Background: a ball camera rides behind a flat quadcopter, one lens up and one down. This part holds it and is the craft's rear foot. Make five a year, without tooling.

Datum: the camera's screw axis, at the face toward the camera; y to the rear, z up.

- Camera: 1/4-20 socket 7 mm deep, 1 mm rubber pad in front, 12.7 mm button-head screw. Its centre is at y 27, its lower lens at z -34.
- Frame: two 2 mm plates with a gap from z -3.5 to 0.5. Each ends in two prongs, x 11.5 to 21 each side, back to y -9.5. M3 holes at x ±16.5, y -23.5 and -14.5.
- Ground at z -38. Little may show in the lower lens's picture.
- A key must reach the screw from ahead and below, at 20 degrees.
- Two 4.4 mm battery leads pass one side and need holding; so does a 2 x 31 mm aerial, away from metal, on the other.
- Load: 9 N down at the camera's centre.

One part has to be bracket, foot and cable clip, and five a year rule out a mould. It is printed solid in PETG on the face toward the camera, so that face comes out flat and no supports are needed.

The wall is 9 mm thick with the screw head sunk 2.6. That leaves 12.7 - 6.4 - 1 = 5.3 mm of thread in the socket. Two blocks, 4 mm high, fill the gap between the plates, and the M3 screws clamp through them.

Cheeks 3.2 mm thick run outside the prongs with 0.3 mm play, then down as skids to z -38. The rear bolts carry most: 9 x 50.5 / 9 = 51 N, or 25 N each. Between bolt and cheek, the blocks see about 25 x 4.8 / (9 x 4² / 6) = 5 MPa.

The space between the skids stays open for the key. One skid has a 4.8 mm slot with a 3.8 mm throat that snaps over the leads. The other has a groove for the aerial. Its mouth is 2.1 mm wide and doesn't grip, so the aerial is glued in.

CAD program (FreeCAD, mm):

```python
"""Camera mount. The origin lies on the axis of the tripod screw, in the face that the ball bears on. Two blocks are bolted between the prongs of the plates.
The cheeks run down into skids, which keep the lower lens off the ground. A ball-end key reaches the screw from below, through the fork."""

import math

import FreeCAD as App
import Part
from FreeCAD import Vector

PLATE_T, ARM_T = 2, 4
BODY_W = 42
FORK_W = 23
M3_CLEAR = 3.3
BATTERY_H = 28
BATTERY_PAD_T = 1
GUARD_T = 1.5
STRAP_T = 1
GUARD_Z = 2 * STRAP_T
BATTERY_Z = GUARD_Z + GUARD_T
LOWER_Z = BATTERY_Z + BATTERY_H + BATTERY_PAD_T
ARM_Z = LOWER_Z + PLATE_T
UPPER_Z = ARM_Z + ARM_T
DECK_Z = UPPER_Z + PLATE_T
BALL_BASE = 26
BALL_LENS = 34
DOME_CLEAR = 4  # under the lower lens, as the craft stands
BALL_Y, BALL_Z = 91, BALL_LENS + DOME_CLEAR
TRIPOD_D = 6.35
BALL_PAD_T = 1
MOUNT_W, MOUNT_H, MOUNT_WALL, MOUNT_FRONT = 49, 30, 9, 36
MOUNT_FACE = BALL_Y - BALL_BASE - BALL_PAD_T
MOUNT_PLAY, MOUNT_GUSSET_Y, MOUNT_SINK = 0.3, 46, 2.6
MOUNT_BOLTS, MOUNT_LINES = [(16.5, 40.5), (16.5, 49.5)], (1.5, 3, 4.5)  # lines along the top of the wall, from its face
SKID_FOOT, SKID_WEB = (48, 57), (9, 12, 3)  # the foot's ends; width, height and thickness of the web behind each skid
LEAD_SLOT_Z, LEAD_SLOT_SLANT, LEAD_SLOT_END, LEAD_BARB = 22, 35, 54, 0.5  # the pack's leads clip into one skid
WHIP_24_D, WHIP_24_L, WHIP_24_AT, WHIP_24_SLANT = 2, 31, (38.5, 29), 48  # the receiver's quarter-wave aerial lies in the other
MAIN_D = 4.4


def both_sides(points):
    return [(side * x, y) for x, y in points for side in (1, -1)]


def rounded(corners):
    """A face through corners (x, y, radius)."""
    points = [Vector(x, y, 0) for x, y, _ in corners]
    stops = []
    for i, (_, _, radius) in enumerate(corners):
        point = points[i]
        if not radius:
            stops.append([point])
            continue
        back = (points[i - 1] - point).normalize()
        ahead = (points[(i + 1) % len(points)] - point).normalize()
        half_angle = back.getAngle(ahead) / 2
        setback = radius / math.tan(half_angle)
        middle = (back + ahead).normalize() * (radius / math.sin(half_angle) - radius)
        stops.append([point + back * setback, point + middle, point + ahead * setback])
    edges = []
    for here, after in zip(stops, stops[1:] + stops[:1]):
        if len(here) == 3:
            edges.append(Part.Arc(*here).toShape())
        edges.append(Part.LineSegment(here[-1], after[0]).toShape())
    return Part.Face(Part.Wire(edges))


YZ = App.Rotation(Vector(1, 1, 1), 120)  # x to y, y to z, z to x
WHIP_24 = App.Placement(Vector(BODY_W / 2 + MOUNT_PLAY + 0.2, *WHIP_24_AT), App.Rotation(Vector(1, 0, 0), -90 - WHIP_24_SLANT))

front, gusset, toe, heel = (y - MOUNT_FACE for y in (MOUNT_FRONT, MOUNT_GUSSET_Y, *SKID_FOOT))
rim, knee, inside = DECK_Z - BALL_Z, LOWER_Z - 2 - BALL_Z, BODY_W / 2 + MOUNT_PLAY

profile = rounded([(0, MOUNT_H / 2, 0), (-MOUNT_WALL, MOUNT_H / 2, 1.5), (gusset, rim, 3), (front, rim, 2), (front, knee, 3), (toe, -BALL_Z, 3), (heel, -BALL_Z, 3), (0, -BALL_Z - heel, 0)])
mount = profile.extrude(Vector(0, 0, MOUNT_W)).transformed(App.Placement(Vector(-MOUNT_W / 2, 0, 0), YZ).toMatrix())

# open between the cheeks, but for the blocks
opening = Part.makeBox(2 * inside, -front, 2 * BALL_Z, Vector(-inside, front - MOUNT_WALL, -BALL_Z))
for x in (-inside, FORK_W / 2):
    opening = opening.cut(Part.makeBox(inside - FORK_W / 2, -front, ARM_T, Vector(x, front - MOUNT_WALL, ARM_Z - BALL_Z)))
mount = mount.cut(opening)

# and under the wall
mount = mount.cut(Part.makeBox(2 * inside, MOUNT_WALL, BALL_Z, Vector(-inside, -SKID_WEB[2] - MOUNT_WALL, -MOUNT_H / 2 - BALL_Z)))

# but for a web behind each skid
web = [(inside, -BALL_Z), (inside, -MOUNT_H / 2 - SKID_WEB[1]), (inside - SKID_WEB[0], -MOUNT_H / 2)]
outline = [Vector(x, 0, z) for x, z in web] + [Vector(-x, 0, z) for x, z in reversed(web)]
mount = mount.cut(Part.Face(Part.makePolygon(outline + outline[:1])).extrude(Vector(0, -SKID_WEB[2], 0)))

for back in MOUNT_LINES:
    mount = mount.cut(Part.makeBox(2 * inside, 0.6, 0.6, Vector(-inside, -back - 0.3, MOUNT_H / 2 - 0.3)))

# the clip for the pack's leads
half, end = MAIN_D / 2 + 0.2, LEAD_SLOT_END - MOUNT_FACE
throat = end - 2 * MAIN_D - 1.5
side = [(front, half + 1, 0), (throat - 2, half, 0), (throat, half - LEAD_BARB, 0), (throat + 1.5, half, 0), (end, half, 2)]
slot = rounded([(y, -z, r) for y, z, r in side] + side[::-1]).translated(Vector(0, 0, -MOUNT_WALL)).extrude(Vector(0, 0, 2 * MOUNT_WALL))
slant = App.Rotation(Vector(0, 1, 0), LEAD_SLOT_SLANT)
mount = mount.cut(slot.transformed(App.Placement(Vector(-inside, 0, LEAD_SLOT_Z - BALL_Z), slant * YZ).toMatrix()))

# the bed of the receiver's aerial
bed_l = 2 * WHIP_24_L + 1
bed = Part.makeCylinder(WHIP_24_D / 2 + 0.05, bed_l, Vector(0, 0, -bed_l / 2))
mount = mount.cut(bed.transformed((App.Placement(Vector(0, -MOUNT_FACE, -BALL_Z), App.Rotation()) * WHIP_24).toMatrix()))

for radius, depth in (((TRIPOD_D + 0.45) / 2, MOUNT_WALL), (6.25, MOUNT_SINK)):
    mount = mount.cut(Part.makeCylinder(radius, depth, Vector(0, -MOUNT_WALL, 0), Vector(0, 1, 0)))

for x, y in both_sides(MOUNT_BOLTS):
    mount = mount.cut(Part.makeCylinder((M3_CLEAR + 0.1) / 2, ARM_T, Vector(x, y - MOUNT_FACE, ARM_Z - BALL_Z)))

result = mount.removeSplitter()
Part.show(result)
```
